- Job: keep rain out between a clear display pane and the lid of a garden machine's control panel.
- Pane: 86 × 48 mm, 1 mm thick, corners of 3 mm radius. It lies in a recess of 86.6 × 48.6 mm.
- Window in the lid: 78 × 40 mm, on the same centre as the pane.
- Gap between pane and lid once the panel is screwed up: 1 mm all round.
- The seal must not show in the window.
- The pane is pressed up by the display behind it and must not bow.
- Environment: splashing water, sun through the pane, summer heat and frost.
- Needed: 12,000 a year.

The gap is 1 mm and will vary with the lid, the pane and the display, so the seal has to be soft and thicker than the gap. I take closed-cell foam 1.5 mm thick, which is squeezed by a third. Solid rubber squeezed as far would push much harder on a 1 mm pane.

The outside follows the pane, 86 × 48 mm with 3 mm corners, so the recess locates both. The opening is 79 × 41 mm, which keeps the foam's edge 0.5 mm behind the window's edge on every side. That leaves a band 3.5 mm wide, enough to handle and lay flat.

A flat frame with no features in its thickness is cut straight from sheet on a steel-rule die, which needs no mould.

CAD program (CadQuery, mm):

```python
"""Pane seal. Foam, squeezed by a third between pane and lid."""

import cadquery as cq

DISPLAY_VIEW = (78, 40)
DISPLAY_PANE = (86, 48, 1)
PANE_SEAL = 1
PANE_R = 3
PANE_SEAL_SHAPE = (DISPLAY_PANE[:2], (DISPLAY_VIEW[0] + 1, DISPLAY_VIEW[1] + 1), 1.5 * PANE_SEAL, PANE_R, 1)  # outside, inside, thickness, their corners


def frame(outside, inside, thickness, outer_r, inner_r):
    opening = cq.Workplane("XY").rect(*inside).extrude(thickness).edges("|Z").fillet(inner_r)
    return cq.Workplane("XY").rect(*outside).extrude(thickness).edges("|Z").fillet(outer_r).cut(opening)


result = frame(*PANE_SEAL_SHAPE)
```
